- Passes a fingertip's press from under a toy drone to a side-push switch inside. It must not jam or fall out.
- Datum: axis of a 2.9 mm hole in the floor; z = 0 on the floor's inner face. The floor is 0.8 mm thick.
- Switch plunger: 1.7 mm wide, tip at z = 1.8, its centre 1.5 mm off the axis towards the circuit board. It trips at about 1.6 N and travels 0.2 mm.
- The board stands on the floor, its near face 2.1 mm from the axis, 0.8 mm thick. A notch in its lower edge, 3.6 mm wide and 1.5 mm high, is centred on the axis.
- Two fixed cheeks in that notch leave a gap of 2.0 mm.
- Room: charging socket 3.1 mm to one side, outer wall 2.8 mm away opposite the board, and 2.4 mm away on the diagonal between there and the side without the socket.
- It drops in from above before the board. 200,000 a year.

The switch sits 1.5 mm off the finger's line, so a plain round button would tip in its hole. This one has a flat shoe on its flange, 4.8 mm wide, that slides on the board's face with 0.1 mm of play. The shoe spans the 3.6 mm notch and bears on both sides of it.

A 2.6 mm stem passes the floor and stands 1 mm proud, with a rounded end. The flange, 4 mm across and 1.5 mm high, keeps the button from falling out. It leaves 0.3 mm to the plunger for tolerances, so the full stroke is 0.5 mm.

A toe 1.8 mm wide runs between the cheeks and stops the button from turning. It is 0.6 mm high and ends 0.4 mm short of the notch's top at full stroke, so the switch bottoms first.

It is moulded in ABS, parted under the flange.

The model, in CadQuery:

```python
"""Button. Its flange rests on z = 0; the flange's flat shoe slides along the main board, which keeps it upright; its toe reaches under the board."""

import math

import cadquery as cq

WALL = 0.8
DRAFT = 0.7  # degrees
PLAY = 0.1  # a side, in seats and slots
LEAD_IN = 0.3
BOARD_Y = 3.9
BUTTON_AT, BUTTON_D, BUTTON_PROUD, BUTTON_FLANGE_D, BUTTON_FLANGE_H = (-4.2, 6.8), 2.6, 1, 4, 1.5
TOE_W = 1.8
TOE_H = 0.6
SHOE_W, SHOE_T = 4.8, 1.2  # the flange's flat side spans the notch in the board's lower edge, and bears on the board at both sides of it

button = (
    cq.Workplane("XZ")
    .polyline([
        (0, -WALL - BUTTON_PROUD),
        (BUTTON_D / 2 - 0.03, -WALL - BUTTON_PROUD),
        (BUTTON_D / 2, 0),
        (0, 0),
    ])
    .close()
    .revolve(360, (0, 0), (0, 1))
    .faces("<Z")
    .edges()
    .fillet(0.4)
)

flange_r = BUTTON_FLANGE_D / 2
shoe_y = SHOE_T - flange_r
shoe_x = math.sqrt(flange_r**2 - shoe_y**2)  # where the round meets the shoe
flange = (
    cq.Workplane("XY")
    .moveTo(-SHOE_W / 2, -flange_r)
    .lineTo(SHOE_W / 2, -flange_r)
    .lineTo(SHOE_W / 2, shoe_y)
    .lineTo(shoe_x, shoe_y)
    .threePointArc((0, flange_r), (-shoe_x, shoe_y))
    .lineTo(-SHOE_W / 2, shoe_y)
    .close()
    .extrude(BUTTON_FLANGE_H, taper=DRAFT)
    .faces(">Z")
    .edges()
    .chamfer(LEAD_IN)
)

toe_l = BUTTON_AT[1] - BOARD_Y - PLAY
toe = (
    cq.Workplane("XY")
    .center(0, -toe_l / 2)
    .rect(TOE_W, toe_l)
    .extrude(TOE_H, taper=DRAFT)
)

result = button.union(flange).union(toe)
```
